- Spinning weapon of a 175 g combat robot: 12,500 rpm, its front moving up.
- Distances run along the axis from the left cheek's inner face; the right cheek is at 81 mm.
- Right bearing: 15 × 24 × 5, at 73.5 to 78.5.
- Motor inside it: an 18 mm bell, from 72.8 to 64. On the bell, a driving bar 23 × 5, from 64 to 61, which must float. The motor needs air.
- Left axle bush: disc Ø20 × 1.2 with its outer face at 1.0, then a Ø6.5 collar.
- Lock pin: Ø2.5, 14 mm off the axis, reaching in to 4.5.
- Around it: floor 20.5 mm below the axis, wall 21 mm behind.
- Load: bites to 700 N at the tip. It may be the part that breaks, so spares must be cheap and light.
- Five a year, plus spares.

The floor sets the tip radius at 19.5 mm, 1 mm clear. Two opposite teeth run the full 77.5 mm on a 28 mm barrel, each with a radial face and a ramp behind it.

I choose PA12, sintered lying down, so that spin and bites stretch the two bars along the layers. The drum holds about 14 cm³, so 14 g; aluminium would be about 38 g. The bars yield at an estimated 450 N, so a 700 N bite ruins a drum, which the brief allows.

Two windows of 18 × 59.5 mm, with 6 mm corners, take out about 4.5 g and move air past the motor. Ribs inside the bars have slots with 0.3 mm of play for the driving bar.

The bearing's seat is bored to 23.9 mm, tight enough to grip when the motor warms the nylon. Both ends are sized in one set-up to lie in line. Each tooth has a 2.8 mm hole in its left end for the lock pin.

CAD program (FreeCAD, mm):

```python
"""Drum. Its left end is z = 0, 1 mm from the left cheek's inner face, and z runs toward the right cheek."""

import math
import FreeCAD as App
import Part
from FreeCAD import Vector

CHEEK_Y = 40.5
DRUM_Y, DRUM_L, DRUM_D, DRUM_BORE, DRUM_EDGE = 39.5, 77.5, 28, 24, 0.6
END_WALL, END_FILLET = 3, 4
TOOTH_R, TOOTH_LAND, TOOTH_RAMP = 19.5, 9, 34  # tip radius; degrees behind the striking face
WINDOW_FROM, WINDOW_L, WINDOW_W, WINDOW_R, WINDOW_EDGE = 8, 59.5, 18, 6, 0.6
BORE_END, BELL_ROOM_D = 68.5, 20  # the ring that carries the right bearing
DOG_RIB_W, DOG_GRIP = 11, 2.2  # slotted ribs inside the bars, which take the drive dog
PLAY = 0.3
GLUE_GAP = 0.25
LEAD_IN = 0.3
MOTOR_L = 12
BASE_T = 2.5
RIGHT_BEARING_D, RIGHT_BEARING_WIDTH = 24, 5  # 6802ZZ, static rating 1250 N
DRUM_PRESS = 0.1  # the drum's seat sinters small and is bored to this interference, which outlasts the motor's warmth
RELIEF_D, RELIEF_DEPTH = 22.4, 0.5  # so that the drum's shoulder touches the outer ring alone
DOG_L = 23
DOG_W = 5
DOG_R = 1
JOURNAL_FROM = CHEEK_Y + DRUM_Y - DRUM_L
MOUNT_L = JOURNAL_FROM + RIGHT_BEARING_WIDTH
MOTOR_SEAT = MOUNT_L - BASE_T
COLLAR_D = 6.5
BUSH_DISC_D = 20
BUSH_DISC_T = 1.2
PIN_R, PIN_ANGLE, PIN_SEAT_D, PIN_SEAT_L = 14, -12.5, 2.8, 4  # its seats in the drum, behind the striking faces


def polar(radius, angle):
    return Vector(radius * math.cos(math.radians(angle)), radius * math.sin(math.radians(angle)), 0)


window_to = WINDOW_FROM + WINDOW_L
ribs_from = DRUM_Y + CHEEK_Y - MOTOR_SEAT - MOTOR_L - DOG_GRIP

# Barrel with two teeth: a radial striking face, a land and a ramp behind it
outline = []
for turn in (0, 180):
    root = polar(DRUM_D / 2, turn)
    ramp_foot = polar(DRUM_D / 2, turn + 180 - TOOTH_RAMP)
    land_end = polar(TOOTH_R, turn + 180 - TOOTH_LAND)
    tip = polar(TOOTH_R, turn + 180)
    next_root = polar(DRUM_D / 2, turn + 180)
    outline += [
        Part.Arc(root, polar(DRUM_D / 2, turn + 90), ramp_foot).toShape(),
        Part.LineSegment(ramp_foot, land_end).toShape(),
        Part.LineSegment(land_end, tip).toShape(),
        Part.LineSegment(tip, next_root).toShape(),
    ]
drum = Part.Face(Part.Wire(outline)).extrude(Vector(0, 0, DRUM_L))
ends = [e for e in drum.Edges if e.CenterOfMass.z < 0.01 or e.CenterOfMass.z > DRUM_L - 0.01]
drum = drum.makeChamfer(DRUM_EDGE, ends)

# Hollow and windows
hollow = Part.makeCylinder(DRUM_BORE / 2, BORE_END - END_WALL, Vector(0, 0, END_WALL))
hollow = hollow.makeFillet(END_FILLET, [e for e in hollow.Edges if e.CenterOfMass.z < END_WALL + 0.01])
drum = drum.cut(hollow)
windows = Part.makeBox(WINDOW_W, 2 * DRUM_D, WINDOW_L, Vector(-WINDOW_W / 2, -DRUM_D, WINDOW_FROM))
windows = windows.makeFillet(WINDOW_R, [e for e in windows.Edges if e.BoundBox.YLength > DRUM_D])
drum = drum.cut(windows)
# The rims run around the windows, inside and outside; the short edges through the wall stay
rims = [
    e for e in drum.Edges
    if abs(e.CenterOfMass.x) < WINDOW_W / 2 + 0.01
    and WINDOW_FROM - 0.01 < e.CenterOfMass.z < window_to + 0.01
    and e.BoundBox.XLength + e.BoundBox.ZLength > 1
]
drum = drum.makeFillet(WINDOW_EDGE, rims)

# Motor end: ribs with slots for the dog and room for the bell.
# The windows act as a fan, and draw air through the motor
ribs = Part.makeCylinder(DRUM_D / 2 - WINDOW_EDGE, BORE_END - ribs_from, Vector(0, 0, ribs_from))
ribs = ribs.common(
    Part.makeBox(DRUM_D, DOG_RIB_W, BORE_END - ribs_from, Vector(-DRUM_D / 2, -DOG_RIB_W / 2, ribs_from))
)
drum = drum.fuse(ribs).removeSplitter()
slot_l, slot_w = DOG_L + 2 * PLAY, DOG_W + 2 * PLAY
room_l = DRUM_L - RIGHT_BEARING_WIDTH - ribs_from
slot = Part.makeBox(slot_l, slot_w, room_l, Vector(-slot_l / 2, -slot_w / 2, ribs_from))
slot = slot.makeFillet(DOG_R + PLAY, [e for e in slot.Edges if e.BoundBox.ZLength > room_l / 2])
bell_room = Part.makeCylinder(BELL_ROOM_D / 2, room_l, Vector(0, 0, ribs_from))
drum = drum.cut(slot.fuse(bell_room).removeSplitter())

# The seat is open to the end face, where the bearing's rim shows
seat_r = (RIGHT_BEARING_D - DRUM_PRESS) / 2
rim_r = RIGHT_BEARING_D / 2 + LEAD_IN
relief_l = RIGHT_BEARING_WIDTH + RELIEF_DEPTH
drum = drum.cut(Part.makeCylinder(seat_r, RIGHT_BEARING_WIDTH, Vector(0, 0, DRUM_L - RIGHT_BEARING_WIDTH)))
drum = drum.cut(Part.makeCone(seat_r, rim_r, rim_r - seat_r, Vector(0, 0, DRUM_L - (rim_r - seat_r))))
drum = drum.cut(Part.makeCylinder(RELIEF_D / 2, relief_l, Vector(0, 0, DRUM_L - relief_l)))

# Left end: the seat of the axle bush, and two of the lock pin
drum = drum.cut(Part.makeCylinder((BUSH_DISC_D + GLUE_GAP) / 2, BUSH_DISC_T))
drum = drum.cut(Part.makeCylinder(COLLAR_D / 2, END_WALL))
drum = drum.cut(Part.makeCone(COLLAR_D / 2 + LEAD_IN, COLLAR_D / 2, LEAD_IN, Vector(0, 0, BUSH_DISC_T)))
for angle in (PIN_ANGLE, PIN_ANGLE + 180):
    drum = drum.cut(Part.makeCylinder(PIN_SEAT_D / 2, PIN_SEAT_L, polar(PIN_R, angle)))
    drum = drum.cut(Part.makeCone(PIN_SEAT_D / 2 + LEAD_IN, PIN_SEAT_D / 2, LEAD_IN, polar(PIN_R, angle)))

result = drum
Part.show(result)
```
